- Closes the underside of a bench printer's base, 427 mm wide between its side walls and 500 deep. 200 a year.
- Datum: middle of the front edge, level with the tops of the rubber feet; y back, z up.
- Feet: M6 studs at x ±193, y 25 and 475. They screw through 9 mm spacers into the bed, whose underside is at z 11.
- End plates: lower edges at z 2, rising at 45° from x ±113 to z 11 at x ±104, these corners rounded to 3 mm. M4 threads at x ±25 and ±160, y 5 and 495.
- Four M3 screw heads, 5.5 across, must be reached from below at x 85.5 and 190.5, y 369.5 and 446.5.
- Cooling air enters around x ±165, y 190 to 320.
- Load: clamped at the feet, which carry 350 N in all.
- Earthed through the end-plate screws. Solvent may drip on it.

The end plates leave 2 mm under their edges, so the pan is 2 mm steel sheet, cut by laser and folded. At 200 a year a press tool would not pay.

Four 45° bends, 2 mm inside radius, follow the end plates. The raised middle then lies against the bed at z 11, and the steps stiffen the sheet. The wings stay flat under the spacers, so the foot load only squeezes the sheet.

The pan is 426 mm wide, which leaves 0.5 mm free at each side wall. Four bends can easily add a few tenths, and a pan that filled the whole 427 mm gap would then push the walls apart.

Stud holes are 6.6 mm and end-plate holes 4.5 mm. Four 7 mm holes let the M3 heads and their key through. Twenty slots of 50 × 4 mm give about 3,900 mm² for air.

The sheet is powder coated against solvent, with bare spots under the end-plate screws for the earth path.

The part in CadQuery (millimetres):

```python
"""Pan."""

import math
import cadquery as cq

SIDES = (-1, 1)
CLEAR = {2: 2.2, 2.5: 2.7, 3: 3.4, 4: 4.5, 5: 5.5, 6: 6.6}
BASE_W = 430
BASE_D = 500
CHANNEL_W, CHANNEL_H = 224, 9
SHELL_T = 1.5
PAN_T = 2
PAN_R = 2
PANEL_T = 10
INSIDE_W = BASE_W - 2 * SHELL_T
PAN_W = INSIDE_W - 1  # 0.5 free at each side wall, for what four bends may add
PANEL_YS = (PANEL_T / 2, BASE_D - PANEL_T / 2)
PAN_SCREWS = [(-160, 0), (-25, CHANNEL_H), (25, CHANNEL_H), (160, 0)]  # x and height over the underside
FEET = [(s * 193, y) for s in SIDES for y in (25, BASE_D - 25)]
VENT_L, VENT_W, VENTS = 50, 4, [(s * 165, 200 + 12 * k) for s in SIDES for k in range(10)]


def moved(points, to):
    return [(x + to[0], y + to[1]) for x, y in points]


SUPPLY_AT = (138, 408)
SUPPLY_HOLES = [(a * 52.5, b * 38.5) for a in SIDES for b in SIDES]
SUPPLY_SCREWS, KEY_HOLE_D = moved(SUPPLY_HOLES, SUPPLY_AT), 7


def relief(inset):
    """The corners of the relief underneath, inset into the base, from right to left."""
    x = CHANNEL_W / 2 + inset * math.tan(math.radians(22.5))
    return [(x, inset), (x - CHANNEL_H, inset + CHANNEL_H), (CHANNEL_H - x, inset + CHANNEL_H), (-x, inset)]


PAN_OUTLINE = [
    (PAN_W / 2, 0),
    *relief(0),
    (-PAN_W / 2, 0),
    (-PAN_W / 2, PAN_T),
    *reversed(relief(PAN_T)),
    (PAN_W / 2, PAN_T),
]

pan = (
    cq.Workplane("XZ")
    .polyline(PAN_OUTLINE)
    .close()
    .extrude(-BASE_D)
    # inside of the bends, then outside
    .edges("|Y exc (<X or >X or <Z or >Z)")
    .fillet(PAN_R)
    .edges("|Y and (<Z or >Z) exc (<X or >X)")
    .fillet(PAN_R + PAN_T)
)

pan = (
    pan.copyWorkplane(cq.Workplane("XY"))
    .pushPoints(FEET)
    .circle(CLEAR[6] / 2)
    .cutThruAll()
    .pushPoints([(x, y) for x, _ in PAN_SCREWS for y in PANEL_YS])
    .circle(CLEAR[4] / 2)
    .cutThruAll()
    .pushPoints(SUPPLY_SCREWS)  # way in to the four M3 heads
    .circle(KEY_HOLE_D / 2)
    .cutThruAll()
    .pushPoints(VENTS)  # cooling air comes in here
    .slot2D(VENT_L, VENT_W)
    .cutThruAll()
)

result = pan
```
